Needed: 30,000 a year of the casing that holds a servo motor's brake and rear bearing. Datum: axis and front face, z to the rear, seen from the rear, mm.

- Stator shell: 59.4 square, its corners cut back 10 to clear the motor's fixing screws; bore 56 ahead of z = 0. Encoder cover: bore 52, 3.8 deep, behind z = 29.5, and 39.4 across beyond; its own pockets, 2 deep, face the tie screws' heads. Both joints watertight with 1 mm cord.
- Brake: pilot 49.85, back at z = 24.5, parts ahead of it up to 50.4 across; three M2.5 screws from behind at radius 21, 30/150/270°. It reacts 1.85 N m.
- Bearing 28 x 8 from z = 24.5, coaxial with the shell; 50 N radial, 168 N rearward.
- Bearing clamp: flange at z = 34, three M2 screws at radius 16.5, 90/210/330°.
- M3 tie screws at (15.8, 26.3) and quarter turns, heads seated at z = 27.5. M2.5 cover screws at (-15.8, 26.3) and quarter turns.
- Brake receptacle 10.2 x 8 on top, floor at y = 28, z = 20.5, with two leads; its plug's M2 screws at x = ±7.5.

Bosses, a cross wall and pockets in one piece, at this volume, point to die casting in A380. The outside has 1 degree of draft, and only fits, faces and holes are machined.

A 3 mm wall behind the brake takes its screws. The brake is centred by a seat 50 across and only 1.5 deep. The room ahead of it widens to 52, so the brake slides in freely. The bearing's bore runs straight through the wall and boss, and is cut in the same chucking as the front spigot, which keeps the bearing coaxial with the stator.

The boss ends at z = 33.7, 0.3 short of the clamp's flange, so the clamp bears on the bearing first. Both spigots are 3 long and 0.04 under their bores. Their grooves leave 0.8 for the 1 mm cord, a squeeze of a fifth. Open pockets, 2 deep, take the tie screws' heads, which are 3 high; the last 1 stands in the cover's pockets. The receptacle sits in a milled seat of 10.5 x 8.3 over a lead window of 6.5 x 5.

The model, in CadQuery:

```python
"""Brake housing."""

from math import cos, radians, sin
import cadquery as cq

MOULDED_PLAY = 0.3
STOCK = 0.5  # machining stock on the castings
CLEARANCE = {1.6: 1.8, 2: 2.2, 2.5: 2.7, 3: 3.4}
FRAME, BODY, FLAT, EDGE_R, RECESS_R = 60, 59.4, 39.4, 2, 4
HOUSING_AT = 71.5
COVER_AT = 101
CORNER = (15.8, 26.3)  # tie screws here, a quarter turn apart; the cover's screws at the mirrored places
TIE_HOLE = CLEARANCE[3]
HEAD_ROOM_R = 3.2
HEAD_ROOM = 2
SPIGOT, SPIGOT_PLAY, LEAD_IN = 3, 0.04, 0.3
GROOVE_W = 1.4
GROOVE_DEPTH = 0.8
GROOVE_FROM = 0.5
REAR_BEARING = (12, 28, 8, 17.1, 4.8)
STATOR_D = 56
BRAKE_D = 50
WALL_AT = 96
MOUNT_R = 21
MOUNT_ANGLE = 30
HOUSING_DRAFT = 1
BRAKE_ROOM_D, BRAKE_SEAT, WALL_T = 52, 1.5, 3
REAR_SPIGOT_D, REAR_ROOM_D, REAR_BOSS_D = 52, 48.4, 33.5
CLAMP_R = 16.5
CLAMP_ANGLE = 90
CLAMP_BOSS_D = 4.6
CLAMP_THREAD = 5
COVER_THREAD, PLUG_SCREW_X, PLUG_THREAD = 6, 7.5, 3
CLAMP_PILOT = 1.5
PINCH = 0.3  # the clamp plate stands clear of its boss, so that it squeezes the rear bearing against the brake's back
REAR_BEARING_END = WALL_AT + REAR_BEARING[2]
CLAMP_AT = REAR_BEARING_END + CLAMP_PILOT
BRAKE_PLUG_AT, BRAKE_PLUG, BRAKE_PLUG_R = 92, (10.2, 8, 8.4), 1.6
BRAKE_PLUG_Y = 28
BRAKE_WINDOW = (6.5, 5)
BRAKE_WINDOW_AT = 91.4
BRAKE_WINDOW_DEPTH = 4
BRAKE_PLUG_SEAT = (BRAKE_PLUG[0] + MOULDED_PLAY, BRAKE_PLUG[1] + MOULDED_PLAY)


def polar(r, angle):
    return r * cos(radians(angle)), r * sin(radians(angle))


def circle_of(r, count, first=0):
    return [polar(r, first + 360 * k / count) for k in range(count)]


def pinwheel(x, y):
    return [(x, y), (-y, x), (-x, -y), (y, -x)]


TIES, COVER_SCREWS = pinwheel(*CORNER), pinwheel(-CORNER[0], CORNER[1])
MOUNTS = circle_of(MOUNT_R, 3, MOUNT_ANGLE)
CLAMP_SCREWS = circle_of(CLAMP_R, 3, CLAMP_ANGLE)


def body_outline():
    """The square with recessed corners that the stator shell, this housing and the encoder cover share."""
    a, b = FLAT / 2, BODY / 2
    points = [(b, -a), (b, a), (a, a), (a, b), (-a, b), (-a, a),
              (-b, a), (-b, -a), (-a, -a), (-a, -b), (a, -b), (a, -a)]
    inner = cq.selectors.BoxSelector((-a - 1, -a - 1, -1), (a + 1, a + 1, 1))
    return (
        cq.Sketch()
        .polygon([*points, points[0]])
        .vertices(">X or <X or >Y or <Y")
        .fillet(EDGE_R)
        .reset()
        .vertices(inner)
        .fillet(RECESS_R)
        .reset()
    )


def to_axis(side):
    """All that lies between a turned contour and the axis."""
    points = [*side, (0, side[-1][1]), (0, side[0][1])]
    return cq.Workplane("XZ").polyline(points).close().revolve(360, (0, 0, 0), (0, 1, 0))


def mouth(d, z, way):
    """The lead-in of a bore that runs from z along way."""
    return [(d / 2 + LEAD_IN, z), (d / 2, z + way * LEAD_IN)]


def spigot_side(d, z, way):
    """A spigot for a bore d, from its tip past the O-ring groove to its shoulder at z."""
    r, root = (d - SPIGOT_PLAY) / 2, d / 2 - GROOVE_DEPTH
    steps = [(r - LEAD_IN, SPIGOT), (r, SPIGOT - LEAD_IN), (r, GROOVE_FROM + GROOVE_W), (root, GROOVE_FROM + GROOVE_W), (root, GROOVE_FROM), (r, GROOVE_FROM), (r, 0)]
    return [(x, z + way * h) for x, h in steps]


def top_face(y, z=0, x=0):
    """A workplane on the upper side of a piece that lies along the shaft."""
    return cq.Workplane(cq.Plane(origin=(x, y, z), xDir=(-1, 0, 0), normal=(0, 1, 0)))


def level(z):
    return cq.Workplane("XY", origin=(0, 0, z))


def rounded(w, h, r):
    return cq.Sketch().rect(w, h).vertices().fillet(r).reset()


HOUSING_LENGTH = COVER_AT - HOUSING_AT
WALL_Z, BOSS_Z = WALL_AT - HOUSING_AT, CLAMP_AT - PINCH - HOUSING_AT
HOUSING_BORE = [*mouth(BRAKE_D, WALL_Z - BRAKE_SEAT - LEAD_IN, 1), (BRAKE_D / 2, WALL_Z), *mouth(REAR_BEARING[1], WALL_Z, 1), *mouth(REAR_BEARING[1], BOSS_Z, -1)[::-1]]

back, tip, top = WALL_Z + WALL_T, HOUSING_LENGTH + SPIGOT, BOSS_Z + STOCK
plug = BRAKE_PLUG_AT - HOUSING_AT

# drafted body with a spigot at each end
housing = (
    cq.Workplane("XY")
    .placeSketch(body_outline())
    .extrude(HOUSING_LENGTH, taper=HOUSING_DRAFT)
    .union(to_axis(spigot_side(STATOR_D, 0, -1)))
    .union(to_axis(spigot_side(REAR_SPIGOT_D, HOUSING_LENGTH, 1)))
)

# rear room, with the bosses for the bearing and the clamp screws
rear_room = to_axis([(REAR_ROOM_D / 2, tip), (REAR_ROOM_D / 2 - 0.4, back)]).faces("<Z").edges().fillet(0.4)
bosses = cq.Workplane(obj=cq.Solid.makeCone(REAR_BOSS_D / 2 + 0.45, REAR_BOSS_D / 2, top - back, cq.Vector(0, 0, back)))
for x, y in CLAMP_SCREWS:
    bosses = bosses.union(
        cq.Workplane(obj=cq.Solid.makeCone(CLAMP_BOSS_D / 2 + 0.45, CLAMP_BOSS_D / 2, top - back, cq.Vector(x, y, back)))
    )
reach = CLAMP_R + CLAMP_BOSS_D
boss_roots = cq.selectors.BoxSelector((-reach, -reach, back - 0.1), (reach, reach, back + 0.1), boundingbox=True)
housing = housing.cut(rear_room).union(bosses).edges(boss_roots).fillet(0.6)
housing = housing.cut(level(BOSS_Z).rect(FRAME, FRAME).extrude(2 * STOCK))

# brake room and bearing seat
housing = housing.cut(to_axis([(BRAKE_ROOM_D / 2, -SPIGOT), *HOUSING_BORE]))

# open corners for the heads of the tie screws
room_centres = pinwheel(CORNER[0] - HEAD_ROOM_R + 14 / 2, CORNER[1] - HEAD_ROOM_R + 14 / 2)
housing = housing.cut(
    level(HOUSING_LENGTH - HEAD_ROOM)
    .pushPoints(room_centres)
    .placeSketch(rounded(14, 14, HEAD_ROOM_R))
    .extrude(HEAD_ROOM + STOCK)
)

# screw holes
housing = (
    housing
    .cut(level(0).pushPoints(TIES).circle(TIE_HOLE / 2).extrude(HOUSING_LENGTH))
    .cut(level(HOUSING_LENGTH).pushPoints(COVER_SCREWS).circle(2.5 / 2).extrude(-COVER_THREAD))
    .cut(level(BOSS_Z).pushPoints(CLAMP_SCREWS).circle(2 / 2).extrude(-CLAMP_THREAD))
    .cut(level(WALL_Z).pushPoints(MOUNTS).circle(CLEARANCE[2.5] / 2).extrude(WALL_T))
)

# seat and lead window of the brake receptacle, and the threads for its plug
housing = (
    housing
    .cut(top_face(BRAKE_PLUG_Y, plug).placeSketch(rounded(*BRAKE_PLUG_SEAT, BRAKE_PLUG_R)).extrude(3))
    .cut(
        top_face(BRAKE_PLUG_Y, BRAKE_WINDOW_AT - HOUSING_AT)
        .placeSketch(rounded(*BRAKE_WINDOW, BRAKE_PLUG_R))
        .extrude(-BRAKE_WINDOW_DEPTH)
    )
    .cut(
        top_face(BODY / 2, plug)
        .pushPoints([(-PLUG_SCREW_X, 0), (PLUG_SCREW_X, 0)])
        .circle(2 / 2)
        .extrude(-PLUG_THREAD)
    )
)

result = housing
```
